Here is the block between a gripper's drive and its finger. Datum: x = y = 0 on the tool's axis with the jaws shut; y = 0 is the gripping plane, and the jaw opens 25 mm toward +y. z = 0 is its underside, 1 mm above a fixed cover.

From below comes a steel post, 7.5 × 18 mm with 3 mm corners, centred on x = 19.5, y = 0. It ends at z = 2 and has two M4 threads at y = ±4.5. The finger lies on top at z = 7, held by M4 screws at x = ±8, y = 11 and located by 3 mm dowels at (0, 4) and (15, 12), which stay in your part.

The opposite jaw is this one turned half round the tool's axis. When shut, each finger lies over part of the other jaw. Grip is up to 133 N, as far as 116.5 mm from the post. 6,000 a year.

The post stands astride the gripping plane while the finger sits on one side of it, so the jaw is an L. A 13 mm wide leg covers the post, and a 16 mm wide tongue carries the finger. The tongue stops 0.5 mm short of the opposite leg, so the two pass.

The hard load is the twist, 133 × 0.1165 = 15.5 N m. A groove 2 mm deep, with 0.04 mm of play a side, takes it on the post's 12 mm straight flanks. If the screws helped with nothing, the pressure at their ends would be 6 × 15,500 / (2 × 12²) = 323 MPa. That is too much for 6061, so the jaw is milled from 7075-T6.

The groove is open at the leg's end and shut at the other, which places the jaw along its travel. The leg's top is 0.5 mm lower, so the other finger clears it. The dowel holes are reamed to 2.98 mm and grip.

The model, in FreeCAD:

```python
"""Jaw."""

from math import radians, tan

import FreeCAD as App
import Part
from FreeCAD import Vector

THREADS = {2: (0.4, 2.4, 3.8, 1.5), 3: (0.5, 3.4, 5.5, 2.5), 4: (0.7, 4.5, 7, 3), 5: (0.8, 5.5, 8.5, 4), 6: (1, 6.6, 10, 5), 8: (1.25, 8.5, 13, 6), 10: (1, 11, 16, 8), 16: (1.5, 17, 24, 14)}
PIN_HOLE = 2.98  # reamed, to grip a 3 mm dowel
HEAD = (60, 82)
RAIL_X = 19.5
POST = (RAIL_X, 7.5, 18)  # x, size in x and y; its middle lies on the jaw's gripping face
POST_KEY = 2  # the post stands so deep in a groove of the jaw, which takes the finger's moment
POST_PLAY = 0.04  # a side
JAW_SEAT = (8, 2.8)
JAW = (119, 7, 16)  # underside (z = 0 here) over the face of the arm's tool flange, thick, wide
JAW_LEG = 13
JAW_RELIEF = 0.5  # off the top of the leg, where the other jaw's finger passes over it
FINGER_SCREWS = ((-8, 11), (8, 11))
FINGER_DOWEL = (3, 8)
FINGER_DOWELS = ((0, 4), (15, 12))  # in the jaw


def rounded_prism(points, height):
    """Prism from z = 0 upward over corners given as (x, y, radius)."""
    base = [Vector(x, y, 0) for x, y, _ in points]
    prism = Part.Face(Part.makePolygon(base + base[:1])).extrude(Vector(0, 0, height))
    for x, y, radius in points:
        middle = Vector(x, y, height / 2)
        prism = prism.makeFillet(radius, [e for e in prism.Edges if e.CenterOfMass.distanceToPoint(middle) < 1e-4])
    return prism


def lean(length, degrees):
    return length * tan(radians(degrees))


def reamed(d, depth):
    """A blind dowel hole with its drilled hole, from z = 0 downward."""
    core, deep = round(d - 0.2, 1), depth + 0.6
    tip = lean(core / 2, 20)
    hole = Part.makeCylinder(d / 2, depth, Vector(0, 0, -depth))
    drilled = Part.makeCylinder(core / 2, deep - depth, Vector(0, 0, -deep))
    point = Part.makeCone(0, core / 2, tip, Vector(0, 0, -deep - tip))
    return hole.fuse(drilled).fuse(point)


POST_SCREWS = [(POST[0], side * POST[2] / 4) for side in (-1, 1)]


def jaw_body():
    """The gripping side is y = 0; the tongue passes the other jaw."""
    inner, outer, back = POST[0] - JAW_LEG / 2, POST[0] + JAW_LEG / 2, -POST[2] / 2 - 1
    return rounded_prism([(0.5 - inner, 0, 3), (inner, 0, 2.8), (inner, back, 1), (outer, back, 1), (outer, JAW[2], 1), (0.5 - inner, JAW[2], 1)], JAW[1])


def jaw_groove():
    """Open at the leg's end. The post pushes on the shut one as the jaw opens; in a grip the post's screws carry the force."""
    width, length = POST[1] + 2 * POST_PLAY, 1.5 * POST[2]
    left, low = POST[0] - width / 2, -POST[2] / 4 - length / 2
    return rounded_prism([(left, low, 3), (left + width, low, 3), (left + width, low + length, 3), (left, low + length, 3)], POST_KEY)


jaw = jaw_body()
jaw = jaw.cut(jaw_groove())
jaw = jaw.cut(Part.makeBox(HEAD[0], POST[2], JAW_RELIEF, Vector(-HEAD[0] / 2, JAW_RELIEF - POST[2], JAW[1] - JAW_RELIEF)))
for x, y in FINGER_DOWELS:
    jaw = jaw.cut(reamed(PIN_HOLE, FINGER_DOWEL[1] / 2).translated(Vector(x, y, JAW[1])))
for x, y in POST_SCREWS:
    jaw = jaw.cut(Part.makeCylinder(THREADS[4][1] / 2, JAW[1] + 2, Vector(x, y, -1)))
    jaw = jaw.cut(Part.makeCylinder(JAW_SEAT[0] / 2, JAW_SEAT[1], Vector(x, y, JAW[1] - JAW_SEAT[1])))
for x, y in FINGER_SCREWS:
    jaw = jaw.cut(Part.makeCylinder(2, JAW[1] + 2, Vector(x, y, -1)))

result = jaw
Part.show(result)
```
